Rear outer wall for the fixed lower half of a tube furnace, 1400 mm long; 40 a year. Heights count from the tube's axis, depths inward from the wall's outer face, x from mid-length (right positive, seen from the front), in mm.

- Top edge: 4 below the axis. A slotted strip lies on it, with M4 screws 11 deep at x −610, −300, 10, 320 and 630. Its air slots span depths 23 to 33.
- Deck: 262 below, ending 10 outside the wall. M6 screws rise through it 34 deep, at x ±200 and ±650. A frame rail beneath reaches 25 deep.
- Hinges: x 0 and ±624.5, each with three M6 screws 40 apart, 32 below the axis, and a 4 mm backing pad inside.
- Cable elbow, M25: x 300, 228 below.

The gas springs pull each outer hinge up with (2 × 1365 − 70 × 9.81) / 2 = 1.02 kN. A hot tray fills the inside.

Forty walls a year do not repay a press tool, so this one is laser cut from 1.5 mm S235 and folded twice. It is welded into its shell and powder coated.

The top rim turns in by 18 mm. That carries the nuts for the strip's screws and stops 5 mm short of the air slots, so the cooling air can leave.

The foot also turns inward, since the deck offers only 10 mm outside. It is 45 mm wide because its screws stand 34 mm in. There their 10.5 mm heads miss the frame rail by 3.75 mm, and the 11 mm nuts still have 5.5 mm of sheet beyond them. Clinch nuts are used in both folds, as the tray blocks the inside.

Nine 6.6 mm holes pass the hinge screws. The thin sheet relies on the backing pads to spread the 1.02 kN. A 25.2 mm hole takes the cable elbow.

The model, in build123d:

```python
"""Lower rear wall. Here x is positive to the left, seen from the furnace's front: the brief's x with its sign changed."""

from build123d import *

SIDES = (-1, 1)
SKIN, PLATE, LINER = 1.5, 2, 1  # painted skins, carrying plates, stainless liners; inside bend radius one thickness
CLEAR = {3: 3.4, 4: 4.5, 5: 5.5, 6: 6.6, 8: 9}
CLINCH_HOLE = {4: 5.4, 5: 6.4, 6: 8.7}
BODY_L, BODY_W, LOWER_H, LID_H, SPLIT_GAP = 1400, 460, 258, 268, 8
RIM_Z = SPLIT_GAP / 2  # each shell's rim, from the tube's axis
RIM = 18
SHELL_FOOT = 45
LID_FLANGE = 25
SHELL_SCREWS = [(x, j * 196) for j in SIDES for x in (-650, -200, 200, 650)]
COVER_PITCH = 468
COVER_SCREW_X, COVER_SCREW_Y = (-216, 0, 216), BODY_W / 2 - 14
COVER_SCREW_ROW = [k * COVER_PITCH + x for k in (-1, 0, 1) for x in COVER_SCREW_X]
RIBS = (-425, -75, 75, 425)
HINGE_HOLES, HINGE_ROW = (-40, 0, 40), 32
HINGE_PAD = (RIBS[2] - RIBS[1] - PLATE, 30)  # the middle ones butt on two ribs, the outer ones on the end walls
HINGE_X = [k * (BODY_L / 2 - SKIN - HINGE_PAD[0] / 2) for k in (-1, 0, 1)]
ZONE_L, BOARD, THROAT_T, BLANKET_T = 300, 48, 44, 8  # boards and blanket
ZONE_PITCH = ZONE_L + THROAT_T + 2 * BLANKET_T
ZONES = [k * ZONE_PITCH for k in (-1, 0, 1)]
HEATER_H = 162
LINING_H = HEATER_H + BOARD
TRAY_DEEP = LINING_H + LINER
STRIP_SCREW_X, STRIP_SCREW_Y = (-610, -300, 10, 320, 630), BODY_W / 2 - 11  # off centre, so that the two halves' screw heads miss each other
TAIL_END = TRAY_DEEP + 25
LID_CABLE_X = 300
LID_CABLE_Z = 228
LID_GLAND = 25
CLIP_SCREW = 14.5
LID_CLAMP_X = 140
WIRE_DROP = TAIL_END + 6


def bent(corners, t):
    """The section of a folded sheet: one face runs through the corners, and the metal lies to its left."""
    points = [Vector(*c) for c in corners]
    ways = [(b - a).normalized() for a, b in zip(points, points[1:])]
    normals = [Vector(-w.Y, w.X) for w in (ways[0], *ways, ways[-1])]
    backs = [p + (m + n) * (t / (1 + m.dot(n))) for p, m, n in zip(points, normals, normals[1:])]
    with BuildSketch() as section:
        Polygon(*points, *backs[::-1], align=None)
        for face, back, a, b in zip(points[1:], backs[1:], ways, ways[1:]):
            outer, inner = (face, back) if a.cross(b).Z > 0 else (back, face)
            fillet(section.vertices().sort_by_distance(inner)[0], t)
            fillet(section.vertices().sort_by_distance(outer)[0], 2 * t)
    return section.sketch


def drill(spots, d, depth, plane=Plane.XY):
    """Round holes at spots of a plane, reaching depth to both sides of it."""
    with Locations(*[plane.location * Pos(*spot) for spot in spots]):
        Cylinder(d / 2, 2 * depth, mode=Mode.SUBTRACT)


def wall_section(way, rim):
    """A wall from its rim at the joint to the lower shell's foot (way -1) or the lid's top flange (way 1)."""
    high, flange = (LID_H, LID_FLANGE) if way > 0 else (LOWER_H, SHELL_FOOT)
    near, far = way * RIM_Z, way * (RIM_Z + high)
    return bent([(rim, near), (0, near), (0, far), (flange, far)][::-way], SKIN), far, flange


def long_wall(way):
    """Its outer face is y = 0, the tube's height z = 0, and its folds point to +y."""
    section, far, _ = wall_section(way, RIM)
    with BuildPart() as wall:
        extrude(Plane.YZ * section, BODY_L / 2, both=True)
        drill([(way * x, BODY_W / 2 - STRIP_SCREW_Y) for x in STRIP_SCREW_X], CLINCH_HOLE[4], SKIN, Plane.XY.offset(way * RIM_Z))
        if way > 0:
            drill([(x, BODY_W / 2 - COVER_SCREW_Y) for x in COVER_SCREW_ROW], CLINCH_HOLE[4], SKIN, Plane.XY.offset(far))
        else:
            drill([(x, BODY_W / 2 + y) for x, y in SHELL_SCREWS if y < 0], CLINCH_HOLE[6], SKIN, Plane.XY.offset(far))
    return wall.part


way = -1

with BuildPart() as wall:
    add(long_wall(way))
    drill([(x + hole, way * HINGE_ROW) for x in HINGE_X for hole in HINGE_HOLES], CLEAR[6], SKIN, Plane.XZ)
    drill([(way * LID_CABLE_X, way * LID_CABLE_Z)], LID_GLAND + 0.2, SKIN, Plane.XZ)
    if way > 0:
        drill([(-x - LID_CLAMP_X, WIRE_DROP - CLIP_SCREW) for x in ZONES], CLEAR[5], SKIN, Plane.XZ)

result = wall.part
```
